Please design the body of an outdoor junction box: floor, sides and top, 152.4 mm square and 101.6 mm deep, 20,000 a year. Datum: middle of the floor's front edge, underside; x right, y back, z up.

- Front: a flat cover on y = 0, held by a No. 10-32 screw at z 8.1, at least three threads. Hand opening 105 mm square.
- Rear: a flat back on y = 101.6, joined for good. Its roof, underside z 154.9, needs support near the front.
- Padlock hasp: pivots on a 3.2 mm rivet at (-19, 16.5) on the floor. Its tongue, 22 wide, 32 long, z 8.0 to 9.6, swings from left to front. An arc slot in its foot, 3.8 wide, wants a stop at (-13.0, 22.5).
- Conduit holes: 34.9 at (0, 52), 28.2 at (±41.3, 52), 22.2 at (±55, 82); shut under 44 N until wanted.

The floor carries 200 N. Rain stays out; condensate drains.

One band of 1.6 mm galvanised sheet, stamped and folded, makes all four sides with a single seam. I put the seam at the lower left, where the wall runs down outside a 19 mm upturn of the floor, so rain sheds past it.

Front flanges of 16.5 mm leave an opening 119.4 mm square. Rear flanges of 22 mm give the back room for spot welds. Reliefs at the floor's corners drain it.

The sheet alone holds two threads; a 1.6 mm collar makes it four. A 48 x 4.8 mm slot passes the tongue with 1.4 mm below and 1.8 mm above. The hasp's stop is a 3.2 mm peg, half sheared 0.9 mm up from the floor. Two pads, 2.5 mm high, meet the roof.

Each conduit slug is sheared round except for three ties of 2 x 0.4 mm. Three leave it no axis to tip about, and 44 N on one tie is 55 MPa.

The part in CadQuery (millimetres):

```python
"""Wrapper. Floor, walls and top in one band, with mitred flanges. Origin: middle of the floor's front edge."""

from math import cos, radians, sin, sqrt
import cadquery as cq

T = 1.6  # 16 gauge galvanised sheet
R = T  # inside radius of all bends
RO = R + T
THREAD_D = 4.83
SIDE, DEPTH = 152.4, 101.6
HALF = SIDE / 2
FRONT_FLANGE, REAR_FLANGE = 16.5, 22
REAR_STEP, REAR_STEP_L = 2, 32  # the mitre notches run out along the rear flanges
RELIEF, RELIEF_R = T, 1.5  # corner reliefs, past the bends; the lower ones drain the box
CORNER = RO + RELIEF
LAP = 19  # the floor's weld lap, inside the left wall
SCREW_Z = 8.1
COLLAR_H = 1.6  # four threads with the sheet
SWING_SLOT_L, SWING_SLOT_W, SWING_SLOT_X, SWING_SLOT_Z = 48, 4.8, -29, 9
KNOCKOUT_PITCH, KNOCKOUT_H = 41.3, 1.2
TIES, TIE_W, CRACK = 3, 2, 0.05  # each slug is sheared right round but for its ties, which keep it from tipping
KNOCKOUT_Y = 52  # the locknuts clear the hasp and each other
REAR_KNOCKOUT_X, REAR_KNOCKOUT_Y = 55, 82
CONDUIT_1_2, CONDUIT_3_4, CONDUIT_1 = 22.2, 28.2, 34.9  # NEMA 250 knockouts, by trade size in inches
KNOCKOUTS = [(0, KNOCKOUT_Y, CONDUIT_1),
             *[(side * KNOCKOUT_PITCH, KNOCKOUT_Y, CONDUIT_3_4) for side in (-1, 1)],
             *[(side * REAR_KNOCKOUT_X, REAR_KNOCKOUT_Y, CONDUIT_1_2) for side in (-1, 1)]]
HOOD_Z = 156.5
REST_PITCH, REST_Y, REST_TOP, REST_H = 110, 18, 14, HOOD_Z - T - SIDE  # two pads that the roof is spot welded to
PIVOT_X = -19
PIVOT_Y = 16.5
HASP_OUT = 90
PEG_D, PEG_H, PEG_ARM = 3.2, 0.9, 8.5  # a peg, half sheared from the floor, stops the hasp stowed and swung out
PEG = (PIVOT_X + PEG_ARM * cos(radians(HASP_OUT / 2)), PIVOT_Y + PEG_ARM * sin(radians(HASP_OUT / 2)))
RIVET_HOLE = 3.5  # it still passes the shank when coated

middle = cq.Workplane("XY", origin=(0, DEPTH / 2, HALF))
inside = middle.box(SIDE - 2 * T, DEPTH - 2 * T, SIDE - 2 * T).edges().fillet(R)
wrapper = middle.box(SIDE, DEPTH, SIDE).edges().fillet(RO).cut(inside)

# Front and rear openings, with the mitres
for y, flange in ((0, FRONT_FLANGE), (DEPTH, REAR_FLANGE)):
    face = cq.Workplane("XZ", origin=(0, y, HALF))
    wrapper = wrapper.cut(face.rect(SIDE - 2 * flange, SIDE - 2 * flange).extrude(RO, both=True))
    for angle in (-45, 45):
        mitre = face.transformed(rotate=(0, 0, angle)).rect(2 * SIDE, RELIEF * sqrt(2)).extrude(RO, both=True)
        wrapper = wrapper.cut(mitre)
edge, start = HALF - REAR_FLANGE + REAR_STEP, HALF - REAR_STEP_L
notch = (
    cq.Workplane("XZ", origin=(0, DEPTH, HALF))
    .polyline([(edge, start), (edge, edge), (start, edge), (0, edge - start), (edge - start, 0)])
    .close()
    .extrude(T)
)
for angle in (0, 90, 180, 270):
    wrapper = wrapper.cut(notch.rotate((0, 0, HALF), (0, 1, HALF), angle))

# Corner reliefs
relief = cq.Workplane("XY").box(2 * CORNER, 2 * CORNER, 2 * CORNER).edges().fillet(RELIEF_R)
for x in (-HALF, HALF):
    for y in (0, DEPTH):
        for z in (0, SIDE):
            wrapper = wrapper.cut(relief.translate((x, y, z)))

# Seam: the left wall runs straight down, outside the floor's weld lap
wrapper = wrapper.cut(cq.Workplane("XY", origin=(-HALF, DEPTH / 2, 0)).box(2 * CORNER, DEPTH, 2 * CORNER))
lap = (
    cq.Workplane("XZ", origin=(T - HALF, CORNER, 0))
    .polyline([(0, 0), (CORNER, 0), (CORNER, T), (T, T), (T, LAP), (0, LAP)])
    .close()
    .extrude(-(DEPTH - 2 * CORNER))
    .edges(cq.selectors.NearestToPointSelector((T - HALF, DEPTH / 2, 0)))
    .fillet(RO)
    .edges(cq.selectors.NearestToPointSelector((2 * T - HALF, DEPTH / 2, T)))
    .fillet(R)
)
wall_foot = (
    cq.Workplane("XY", origin=(0, DEPTH / 2, 0))
    .rect(SIDE, DEPTH)
    .extrude(CORNER)
    .edges("|Z")
    .fillet(RO)
    .cut(
        cq.Workplane("XY", origin=(0, DEPTH / 2, 0))
        .rect(SIDE - 2 * T, DEPTH - 2 * T)
        .extrude(CORNER)
        .edges("|Z")
        .fillet(R)
    )
    .intersect(cq.Workplane("XY", origin=(-HALF, 0, 0)).box(RO, DEPTH, CORNER, centered=False))
)
wrapper = wrapper.union(lap).union(wall_foot)

# Top: weld pads for the roof
for x in (-REST_PITCH / 2, REST_PITCH / 2):
    rest = cq.Workplane(obj=cq.Solid.makeCone(REST_TOP / 2 + REST_H, REST_TOP / 2, REST_H))
    wrapper = wrapper.union(rest.translate((x, REST_Y, SIDE))).cut(rest.translate((x, REST_Y, SIDE - T)))

# Lower flange: the slot that the hasp swings through, and the tapped collar
collar = cq.Workplane("XZ", origin=(0, T, SCREW_Z)).circle((THREAD_D + T) / 2).extrude(-COLLAR_H)
thread = cq.Workplane("XZ", origin=(0, 0, SCREW_Z)).circle(THREAD_D / 2).extrude(-T - COLLAR_H)
swing_slot = (
    cq.Workplane("XZ", origin=(SWING_SLOT_X, 0, SWING_SLOT_Z))
    .slot2D(SWING_SLOT_L, SWING_SLOT_W)
    .extrude(-T - COLLAR_H)
)
wrapper = wrapper.union(collar).cut(thread).cut(swing_slot)

# Floor: knockouts, and the hasp's pivot and stop peg
for x, y, d in KNOCKOUTS:
    centre = cq.Workplane("XY", origin=(x, y, 0))
    slug = centre.circle(d / 2).extrude(-KNOCKOUT_H)
    ties = centre.polarArray(d / 2, -90, 360, TIES).rect(T, TIE_W).extrude(T, both=True)
    crack = centre.circle(d / 2 + CRACK).circle(d / 2 - CRACK).extrude(T, both=True).cut(ties)
    wrapper = wrapper.union(slug).cut(slug.translate((0, 0, T))).cut(crack)
wrapper = wrapper.cut(cq.Workplane("XY", origin=(PIVOT_X, PIVOT_Y, 0)).circle(RIVET_HOLE / 2).extrude(T))
peg = cq.Workplane("XY", origin=(*PEG, 0)).circle(PEG_D / 2).extrude(PEG_H)
wrapper = wrapper.union(peg.translate((0, 0, T))).cut(peg)

result = wrapper
```
